When a pool cleaner runs into steps and ladders, the underside of its leaning tube takes the knocks and must neither suffer nor mark them. We need a guard that goes on by hand without tools, 30,000 a year. It fits a rail moulded along the tube's underside: 348 mm long, 4.2 mm high, with a 3 mm neck and a bead 4.6 mm wide whose back lies 2 mm from the tube. A fin stands 6 mm before the rail's lower end, and a hand nut begins 27 mm past its upper end. The guard lives in sun and chlorinated water.

Soft TPU, 80 Shore A, takes the knocks and also makes the fastening. The strip has a channel whose lips close 0.75 mm behind each side of the rail's bead. They spread as it is pressed on, and in the same way they strip off the core's blade in the mould.

At 354 mm the strip covers both ends of the rail and stays clear of fin and nut. It is 10 mm wide, which leaves about 2.6 mm of wall beside the bead. Most of it is 8 mm high, and toward the upper end it rises to a hump of 22 mm.

A solid hump would be far thicker than the rest and would sink as it cools. Fifteen pockets, 8 mm apart, core it from the channel and leave a 3 mm outer skin. The webs between them, 1.8 mm thick, tie the hump's walls together so that they don't splay under a blow.

CAD program (CadQuery, mm):

```python
"""Bump strip."""

import cadquery as cq

LEAST_DRAFT = 0.6
WALL = 3
PLAY = 0.25
LEAD_IN = 0.5
RAIL_NECK, RAIL_BEAD, RAIL_H, RAIL_SHOULDER, RAIL_MARGIN = 3, 4.6, 4.2, 2, 3
STRIP_W = 10
STRIP_ROUND = 2
STRIP = [(0, 8), (226, 8), (276, 22), (316, 22), (354, 10)]
STRIP_FLOOR, POCKET_X, POCKETS, POCKET_PITCH, POCKET_L = 3, 292, 15, 8, 6.2


def both_sides(half):
    """An outline that is symmetric about its second axis, from one half of it."""
    return [*half, *[(-a, b) for a, b in reversed(half) if a]]


STRIP_L = STRIP[-1][0]


def strip_channel():
    """The strip's channel, whose lips close behind the rail's bead. Pockets core out the hump, and the webs between them tie its walls together."""
    neck, bead, floor = RAIL_NECK / 2 + 0.05, RAIL_BEAD / 2 + 0.1, RAIL_H + PLAY
    pocket = (
        cq.Workplane("XY")
        .placeSketch(cq.Sketch().rect(POCKET_L, RAIL_BEAD - 1).vertices().fillet(1))
        .extrude(-max(h for _, h in STRIP), taper=LEAST_DRAFT)
        .val()
    )
    pockets = (
        cq.Workplane("XY", origin=(POCKET_X, 0, LEAD_IN - floor))
        .rarray(POCKET_PITCH, 1, POCKETS, 1)
        .eachpoint(lambda loc: pocket.moved(loc), True, True)
    )
    above_floor = (
        cq.Workplane("XZ")
        .workplane(offset=-STRIP_W)
        .polyline([*[(x, STRIP_FLOOR - h) for x, h in STRIP], (STRIP_L, 1), (0, 1)])
        .close()
        .extrude(2 * STRIP_W)
    )
    groove = (
        cq.Workplane("YZ")
        .workplane(offset=RAIL_MARGIN - PLAY)
        .polyline(both_sides([(bead - 0.1, -floor), (bead, -RAIL_SHOULDER - 0.35), (neck, 0.05 - RAIL_SHOULDER), (neck, -LEAD_IN), (neck + LEAD_IN, 0)]))
        .close()
        .extrude(STRIP_L - 2 * (RAIL_MARGIN - PLAY))
    )
    return groove.union(pockets.intersect(above_floor))


side = (
    cq.Workplane("XZ")
    .workplane(offset=-STRIP_W)
    .polyline([*[(x, -h) for x, h in STRIP], (STRIP_L, 1), (0, 1)])
    .close()
    .extrude(2 * STRIP_W)
    .edges("|Y")
    .filter(lambda e: 1 < e.Center().x < STRIP_L - 1)
    .fillet(3 * STRIP_W)
)

strip = (
    cq.Workplane("XY", origin=(STRIP_L / 2, 0, 0))
    .placeSketch(cq.Sketch().rect(STRIP_L, STRIP_W).vertices().fillet(WALL))
    .extrude(-STRIP_W - max(h for _, h in STRIP), taper=LEAST_DRAFT)
    .intersect(side)
    .edges()
    .filter(lambda e: max(e.startPoint().z, e.endPoint().z) < -1)
    .fillet(STRIP_ROUND)
    .cut(strip_channel())
)

result = strip
```
